Driving pinion for the shoulder joint of a robot arm. All depths run inward from the motor's flange face.

- Motor shaft: 24 mm across, ends at 40 mm, with a key 8 mm wide standing 3 mm proud and an M8 thread in its end. The motor's pilot reaches in to 3.5 mm.
- Mating gear: 82 teeth, module 2, 20° pressure angle, centre 102 mm away, teeth from 90 to 106 mm.
- Support: a 40 × 52 × 7 mm ball bearing, whose outer ring floats in the housing from 64 to 71 mm.
- Room: a bore of 52 mm down to 72 mm, then 48 mm down to 108.5 mm.
- Load: up to 20 N m, when the motor's brake holds; up to 4,400 rpm, in both directions.
- Runs in gear oil; 1,500 a year.

A centre distance of 102 mm at module 2 leaves 20 teeth. The brake's 20 N m puts 20 / 0.020 = 1,000 N on them, or about 100 MPa at the root over the 16 mm in mesh. Case-hardened 16MnCr5 bears that and resists wear. The teeth are 18 mm wide, 1 mm over the mating gear on each side.

Their middle lies 58 mm beyond the end of the motor shaft, so the bearing sits close behind them. It slides over a 39 mm hub on to a 40.02 mm seat and stops at a 43 mm collar. Between collar and teeth a 32 mm neck, thinner than the 35 mm root circle, lets the hob run out.

The shaft's bore is blind, so a 4 mm groove at its end gives the keyway tool somewhere to stop. An M8 screw through the middle draws the pinion on to the shaft, with its head sunk in the toothed end.

The part in CadQuery (millimetres):

```python
"""A2 pinion."""

import math
import cadquery as cq

PRESS = 0.02
CLEAR = {8: 9}
CAP_HEAD = {8: (13, 6)}  # ISO 4762: head, key

# main motor
lip = 3.5
shaft = 24
out = 40
key = (8, 3, 28)

# A2 pinion
module = 2
teeth = 20
face = 18
length = 107
hub = 39
bearing = (40, 52, 7)  # a 6808 carries it near its teeth
seat = 64
collar = 2
neck = 32
m = 8

RUN_OUT = 4  # width of the groove at the end of a pinion's keyway
BACKLASH = 0.12


def polar(r, degrees):
    return r * math.cos(math.radians(degrees)), r * math.sin(math.radians(degrees))


def flank(module, teeth, radii, backlash=BACKLASH):
    """Half the angle of a tooth gap of a 20 degree involute gear, in degrees, at each radius."""
    base = module * teeth / 2 * math.cos(math.radians(20))

    def involute(r):
        a = math.acos(min(base / r, 1))
        return math.tan(a) - a

    return [math.degrees((math.pi / 2 + backlash / module) / teeth + involute(r) - involute(module * teeth / 2)) for r in radii]


def spur_outline(module, teeth, z, backlash=BACKLASH):
    """A spur gear seen along its axis, with a tooth on x."""
    pitch = module * teeth / 2
    root, tip, step = pitch - 1.25 * module, pitch + module, 360 / teeth
    foot = max(root, pitch * math.cos(math.radians(20)))
    middle = (foot + tip) / 2
    at_foot, at_middle, at_tip = flank(module, teeth, [foot, middle, tip], backlash)
    sketch = cq.Workplane("XY", origin=(0, 0, z)).moveTo(*polar(tip, step / 2 - at_tip))
    for k in range(teeth):
        gap = (k + 0.5) * step
        sketch = sketch.threePointArc(polar(middle, gap - at_middle), polar(foot, gap - at_foot))
        if foot > root:
            sketch = sketch.lineTo(*polar(root, gap - at_foot))
        sketch = sketch.lineTo(*polar(root, gap + at_foot))
        if foot > root:
            sketch = sketch.lineTo(*polar(foot, gap + at_foot))
        sketch = sketch.threePointArc(polar(middle, gap + at_middle), polar(tip, gap + at_tip))
        sketch = sketch.threePointArc(polar(tip, gap + step / 2), polar(tip, gap + step - at_tip))
    return sketch.close()


# z runs down from the motor's face to the teeth: the hub, the bearing's seat and collar, and a neck for the hob to run out in
d, _, wide = bearing
top = -lip - 2.5
end = -seat - wide
profile = [
    (hub / 2, top),
    (hub / 2, -seat),
    ((d + PRESS) / 2, -seat),
    ((d + PRESS) / 2, end),
    ((d + 3) / 2, end),
    ((d + 3) / 2, end - collar),
    (neck / 2, end - collar),
    (neck / 2, face - length),
]
part = (
    cq.Workplane("XZ")
    .polyline([(0, top), *profile, (0, face - length)])
    .close()
    .revolve(360, (0, 0), (0, 1))
)
part = part.union(spur_outline(module, teeth, -length).extrude(face))

part = part.cut(cq.Workplane("XY", origin=(0, 0, -out)).circle((shaft + 0.02) / 2).extrude(out))

wide, high, _ = key  # keyway, DIN 6885
floor = 1 - out
# the groove at the blind end of the bore, in which the keyway's tool runs out
part = part.cut(cq.Workplane("XY", origin=(0, 0, floor)).circle((shaft + 2 * high + 1.5) / 2).extrude(RUN_OUT))
part = part.cut(
    cq.Workplane("XY", origin=(0, 0, floor))
    .box(shaft / 2 + high + 0.3, wide, out, centered=(False, True, False))
)

part = (
    part.faces("<Z")
    .workplane(origin=(0, 0, -length))
    .cboreHole(CLEAR[m], CAP_HEAD[m][0] + 1, m, length - out)
)

result = part
```
